A lid must both swing and rise on its hinges. This bracket carries one end; two per unit, so 3,000 a year.

Datum: the housing pocket's floor is z 0, the pin line y 0, and x runs outward from the unit's centre. The pocket spans x 87.6 to 118.4. One M4 screw at x 78 fixes the bracket to a seat at z 24.5, in a recess 12.6 mm wide.

The pin is 5 mm across and 30 mm long, centred on x 103. It turns, and its axis rises from z 12 to z 22.5, where it must stop. A lid lug 3.7 mm thick sits at its middle, with a 9 mm spacer inboard from x 91.5. Support the pin on both sides.

An open lid that is pushed back pulls the pin rearward with up to 290 N. Two housing ribs, 9 mm wide at x 90.5 and 115.5, stand 6.2 mm behind the pin line, up to z 15. Buffer may splash.

A strip of 2 mm stainless 304, 12 mm wide, does it all: a tab on the seat, a leg down into the pocket, a foot 0.5 mm clear of the floor, and a second leg up. The gap under the foot lets the tab alone set the height. It is laser cut flat with its slots, then bent at an inside radius of one thickness.

The legs stand at x 90.5 and 115.5, in front of the housing's ribs with 0.2 mm between, so the ribs back them under the rearward pull. Each leg then takes 145 N on 5×2 mm of slot edge, or about 15 MPa.

The slots are 5.3 mm wide, for free turning and sliding. The outer one runs from z 9 to z 25, so its top stops the pin at z 22.5, with 0.5 mm to spare below. At that height the pin reaches above the seat, so the inner slot continues through the bend into the tab.

The part in build123d (millimetres):

```python
"""Hinge clevis. Here the pocket's floor is at z 41, not 0, so every z is 41 more than in the brief; x and y are the same."""

from build123d import *

POCKET_Z = 41
TAB_Z, HINGE_SCREW_X = 65.5, 78
HINGE_Z = 54
PIN_D = 5
CATHODE_HEAD = 2.6
ANODE_Z = 53
ANODE_PINCH = 0.1
M4_CLEAR = 4.5
STACK, THICKEST = (70, 80, 3.5), 12  # a mini gel between its membrane and papers
CLEVIS_T, CLEVIS_W, CLEVIS_END_R, CLEVIS_LEGS, CLEVIS_Z = 2, 12, 5.5, (90.5, 115.5), POCKET_Z + 0.5
SLOT_W, SLOT_X = PIN_D + 0.3, 84  # the inner leg's slot runs on through the bend, into the tab
DECK_Z, CATHODE_Z = ANODE_Z - ANODE_PINCH, ANODE_Z + STACK[2]
RISE = [DECK_Z + CATHODE_HEAD - CATHODE_Z, THICKEST + 1 - STACK[2]]  # of the lid, from no stack to the end of the slots
SLOT_Z = (HINGE_Z + RISE[0] - 0.5 - PIN_D / 2, HINGE_Z + RISE[1] + PIN_D / 2)
CLEVIS_LINE = [(HINGE_SCREW_X - CLEVIS_W / 2, TAB_Z + CLEVIS_T / 2), (CLEVIS_LEGS[0], TAB_Z + CLEVIS_T / 2), (CLEVIS_LEGS[0], CLEVIS_Z + CLEVIS_T / 2),
               (CLEVIS_LEGS[1], CLEVIS_Z + CLEVIS_T / 2), (CLEVIS_LEGS[1], SLOT_Z[1] + 3.5)]


def strip(line, thickness, radius, width, plane):
    """Sheet bent along a middle line, with this inside radius."""
    with BuildPart() as bent:
        with BuildSketch(plane):
            with BuildLine():
                FilletPolyline(*line, radius=radius + thickness / 2)
            trace(line_width=thickness)
        extrude(amount=width / 2, both=True)
    return bent.part


with BuildPart() as clevis:
    add(strip(CLEVIS_LINE, CLEVIS_T, CLEVIS_T, CLEVIS_W, Plane.XZ))
    tab_end = clevis.edges().filter_by(Axis.Z).group_by(Axis.X)[0]
    leg_end = clevis.edges().filter_by(Axis.X).group_by(Axis.X)[-1].group_by(Axis.Z)[-1]
    fillet(tab_end + leg_end, CLEVIS_END_R)
    # The pins rise in upright slots, so that the lid lies flat on any stack
    for x, top in zip(CLEVIS_LEGS, (TAB_Z + 3 * SLOT_W, SLOT_Z[1])):
        with BuildSketch(Plane.YZ.offset(x)), Locations((0, (SLOT_Z[0] + top) / 2)):
            SlotOverall(top - SLOT_Z[0], SLOT_W, rotation=90)
        extrude(amount=1.5 * CLEVIS_T, both=True, mode=Mode.SUBTRACT)
    with BuildSketch(Plane.XY.offset(TAB_Z)):
        with Locations((SLOT_X, 0)):
            SlotOverall(2 * SLOT_W, SLOT_W, align=(Align.MIN, Align.CENTER))
        with Locations((HINGE_SCREW_X, 0)):
            Circle(M4_CLEAR / 2)
    extrude(amount=CLEVIS_T, both=True, mode=Mode.SUBTRACT)

result = clevis.part
```
